- The face to which users bolt their grippers, at the end of a palletizing robot.
- Outer side: ISO 9409-1-80-6-M8, with six M8 on Ø80, a Ø8 H7 pin hole on the same circle and a Ø50 H7 register. Grippers lie flat on it.
- Inner side, on the gearhead's output: Ø60 pilot 4 long, six M6 threads 12 deep on Ø96, and a Ø6 locating pin, standing out 6 mm, on Ø96, midway between two of them. The output is 110 mm across.
- Load 30 kg; torque 90 N m rated, 270 peak, reversing.
- Grippers are changed often.
- 200 a year, for indoor use.

Threads that are used at every gripper change should be steel, so I turn the flange from C45, drill it and blacken it. It is 112 mm across, to hold the counterbores, and 32 thick. The standard's outside is 100 mm, so grippers must centre in the 50 mm register.

Two bolt patterns have to share one face. I turn them so that each M6 lies 15° from the nearest hole on the 80 mm circle, M8 thread or pin hole. That leaves 4.5 mm of steel between an 11 mm counterbore and an 8 mm hole. The M6 heads are sunk 12 mm, so the gripper lies flat, and M6 × 30 screws enter the gearhead by 10 mm.

Peak torque is 270 / 0.048 = 5.6 kN on the M6 circle. Six screws at 10 kN each hold about 9 kN by friction at 0.15, so the pin only locates.

The M8 threads are 16 mm deep and end blind. A 44 mm bore joins the 60 mm recess behind to the 50 mm register in front.

The model, in build123d:

```python
"""Tool flange. ISO 9409-1-80-6-M8: six threads, a pin hole of 8 H7 and a register of 50 H7."""

import math
from build123d import *

def polar(radius, angle, at=(0, 0)):
    return (at[0] + radius * math.cos(math.radians(angle)), at[1] + radius * math.sin(math.radians(angle)))


def ring(count, circle, start=0, at=(0, 0)):
    """Places spaced evenly on a pitch circle."""
    return [polar(circle / 2, start + 360 * k / count, at) for k in range(count)]


BREAK = 0.5  # lead-in on turned edges and bores, and the chamfer on cut edges that a hand meets
PITCH = {3: 0.5, 4: 0.7, 5: 0.8, 6: 1, 8: 1.25, 10: 1.5, 12: 1.75}
CLEAR = {3: 3.4, 4: 4.5, 5: 5.5, 6: 6.6, 8: 9, 10: 11, 12: 13.5}
SINK = {4: 8, 5: 10, 6: 11, 8: 14}  # counterbores for socket screws
RUN_OUT = 3
REAM_RUN_OUT = 0.5  # drilled past a reamed hole
POINT = 140
DOWEL = 6
DOWEL_HOLE = 7
J4_OUT_BOLTS = ring(6, 96, 15)
J4_OUT_PILOT = 60
FLANGE_T, FLANGE_SINK, TOOL_BOLTS, TOOL_PIN, TOOL_PIN_HOLE, TOOL_DEPTH = 32, 12, ring(6, 80, 30), [(40, 0)], (10, 8), 16  # ISO 9409-1-80-6-M8
J4_DOWEL = polar(48, 45)
FLANGE_STEPS = (0, [(112, FLANGE_T)], [(J4_OUT_PILOT, 5), (44, FLANGE_T - 7), (50, FLANGE_T)])


def level(z, way=1):
    """The sketch plane at height z, looking up (way 1) or down; its x is the piece's, so seen from below y is mirrored."""
    return Plane((0, 0, z), (1, 0, 0), (0, 0, way))


def mirrored(places):
    return [(x, -y) for x, y in places]


def lathe_face(corners):
    """A half section for revolve, from corners (radius, z) or (radius, z, rounding)."""
    with BuildSketch(Plane.XZ) as section:
        Polygon(*[c[:2] for c in corners], align=None)
        for r, z, radius in (c for c in corners if len(c) > 2):
            fillet(section.vertices().sort_by_distance((r, z, 0))[0], radius)
    return section.sketch


def round_edges(piece, face, places, *diameters):
    """The edges of these diameters about each place on a face."""
    centres = [face.from_local_coords((*at, 0)) for at in places]
    circles = piece.edges().filter_by(GeomType.CIRCLE).filter_by(lambda e: any(abs(2 * e.radius - d) < 0.01 for d in diameters))
    return circles.filter_by(lambda e: any((e.arc_center - centre).length < 0.01 for centre in centres))


def break_edges(piece, face, places, *diameters):
    chamfer(round_edges(piece, face, places, *diameters), BREAK)


def sink(face, places, corners):
    """Cuts holes of one half section (radius, depth) into a face."""
    with BuildPart(mode=Mode.PRIVATE) as tool:
        revolve(lathe_face([(0, 0), *[(r, -depth) for r, depth in corners]]), Axis.Z)
    with Locations(*[face * Pos(*p) for p in places]):
        add(tool.part, mode=Mode.SUBTRACT)


def tap_drill(size):
    return round(size - PITCH[size] + 0.01, 1)


def tapped(face, places, size, depth):
    """A blind thread, with the drilled run-out under it."""
    core, floor = tap_drill(size) / 2, depth + RUN_OUT * PITCH[size]
    sink(face, places, [(size / 2, 0), (size / 2, depth), (core, depth), (core, floor), (0, floor + core / math.tan(math.radians(POINT / 2)))])


def reamed(face, places, depth, d=DOWEL, point=POINT):
    """A blind hole to H7, with the drilled run-out under it."""
    core = d / 2 - 0.1
    sink(face, places, [(d / 2, 0), (d / 2, depth), (core, depth), (core, depth + REAM_RUN_OUT), (0, depth + REAM_RUN_OUT + core / math.tan(math.radians(point / 2)))])


def counterbored(face, places, size, head, depth):
    sink(face, places, [(SINK[size] / 2, 0), (SINK[size] / 2, head), (CLEAR[size] / 2, head), (CLEAR[size] / 2, depth), (0, depth)])


def contour(start, steps, way):
    """The corners (radius, z) of an outside (way 1) or a bore (way -1), with a lead-in on each edge that stands out."""
    corners, z = [], start
    for k, (d, end, *leads) in enumerate(steps):
        r, (first, last) = d / 2, (lead or (BREAK, BREAK) for lead in leads or (None, None))
        proud = [d > 0 and (j in (-1, len(steps)) or way * (d - steps[j][0]) > 2 * BREAK) for j in (k - 1, k + 1)]
        corners += [(r - way * first[0], z), (r, z + first[1])] if proud[0] else [(r, z)]
        corners += [(r, end - last[1]), (r - way * last[0], end)] if proud[1] else [(r, end)]
        z = end
    return corners


def half_section(start, outside, inside):
    bore = contour(start, inside or [(0, outside[-1][1])], -1)
    corners = contour(start, outside, 1) + bore[::-1]
    return lathe_face(corners)


face, back = level(FLANGE_T), level(0, -1)
with BuildPart() as flange:
    revolve(half_section(*FLANGE_STEPS), Axis.Z)
    counterbored(face, J4_OUT_BOLTS, 6, FLANGE_SINK, FLANGE_T)
    tapped(face, TOOL_BOLTS, 8, TOOL_DEPTH)
    reamed(face, TOOL_PIN, *TOOL_PIN_HOLE)
    reamed(back, mirrored([J4_DOWEL]), DOWEL_HOLE)
    break_edges(flange, face, J4_OUT_BOLTS + TOOL_BOLTS + TOOL_PIN, SINK[6], 8, TOOL_PIN_HOLE[1])
    break_edges(flange, back, mirrored([*J4_OUT_BOLTS, J4_DOWEL]), CLEAR[6], DOWEL)

result = flange.part
```
